- Job: keep rain and spray out of the gap between a joint's round gear housing and the cover round it.
- Datum: the joint's output face, z = 0, with z running into the unit.
- Inside: a cylinder, 106 mm across, from z = 0.5 to 14. It is a retaining ring and, from z = 6, the gear housing itself; their chamfered edges leave a groove from z = 5.35 to 6.5, 0.5 mm deep.
- Outside: a cover with a bore of 119.6 mm, open at z = 1. It comes in two shells that close from opposite sides, so their seam crosses the seal.
- An arm sweeps past on the other side of z = 0 and must not be touched.
- Housing and cover don't move against each other.
- The housing may be a little out of the cover's middle.
- Outdoors, wet and dusty. The cover comes off for service.
- 80 a year.

The gap is (119.6 - 106) / 2 = 6.8 mm, and it varies as the cover sits off centre, so the seal has to be soft and well squeezed. I cut a plain ring from closed-cell EPDM foam sheet, which takes up no water. Eighty rings a year don't repay a mould.

The bore is 103.6 mm, so the ring stretches onto the 106 mm cylinder and stays put while glue sets. The outside is 122 mm. That makes the wall 9.2 mm, which the cover squeezes by about a quarter and which still presses where the gap is widest.

It is 8 mm long. Placed from z = 2 to 10, it lies wholly on the cylinder, 1 mm inside the cover's mouth and clear of the arm. It bridges the groove, and the glue goes beyond it, on the housing from z = 6.5 to 10, so that water can't get round by the joint. With no lip or groove it can go on either way round.

The model, in build123d:

```python
"""Barrel seal. It is stretched over the gear housing, and the cover squeezes it by a quarter.
Here z = 0 is the ring's own end, which sits 2 mm in from the joint's output face."""

import math
from build123d import *

SEAL_T = 8
BARREL_SEAL = (103.6, 122)


def rounded_edges(corners, radii, closed):
    """Lines and arcs through corners, each rounded by its radius."""
    points, ends = [Vector(c) for c in corners], []
    for k, (p, r) in enumerate(zip(points, radii)):
        if not r or not closed and k in (0, len(points) - 1):
            ends.append((p, None, p))
            continue
        a, b = (points[k - 1] - p).normalized(), (points[(k + 1) % len(points)] - p).normalized()
        half = math.acos(a.dot(b)) / 2
        ends.append((p + a * (r / math.tan(half)), p + (a + b).normalized() * (r / math.sin(half) - r), p + b * (r / math.tan(half))))
    edges = []
    for k, (start, middle, end) in enumerate(ends):
        if middle is not None:
            edges.append(Edge.make_three_point_arc(start, middle, end))
        if (closed or k < len(ends) - 1) and (ends[(k + 1) % len(ends)][0] - end).length > 1e-6:
            edges.append(Edge.make_line(end, ends[(k + 1) % len(ends)][0]))
    return edges


def flat_face(edges):
    face = Face(Wire(edges))
    return face if face.normal_at().Z > 0 else -face


def outline(*corners):
    """A sketch through corners (x, y) or (x, y, radius)."""
    return flat_face(rounded_edges([c[:2] for c in corners], [c[2] if len(c) > 2 else 0 for c in corners], True))


def chamfered(corners):
    """The points of a turned section from corners (diameter, z) or (diameter, z, chamfer)."""
    points = []
    for k, (d, z, *size) in enumerate(corners):
        for other in (corners[k - 1], corners[(k + 1) % len(corners)]) if size else ():
            far = math.hypot((other[0] - d) / 2, other[1] - z)
            points.append((d + (other[0] - d) * size[0] / far, z + (other[1] - z) * size[0] / far))
        if not size:
            points.append((d, z))
    return points


def turned(corners):
    """The half section of a turned piece, to be revolved about z."""
    return Plane.XZ * outline(*((d / 2, z) for d, z in chamfered(corners)))


def sleeve(bore, d, z0, z1, edge=0):
    """Corners of a plain ring."""
    size = (edge,) if edge else ()
    return [(bore, z0, *size * bool(bore)), (d, z0, *size), (d, z1, *size), (bore, z1, *size * bool(bore))]


def make_ring(bore, d, z0, z1, edge=0):
    with BuildPart() as p:
        revolve(turned(sleeve(bore, d, z0, z1, edge)), Axis.Z)
    return p.part


result = make_ring(*BARREL_SEAL, 0, SEAL_T)
```
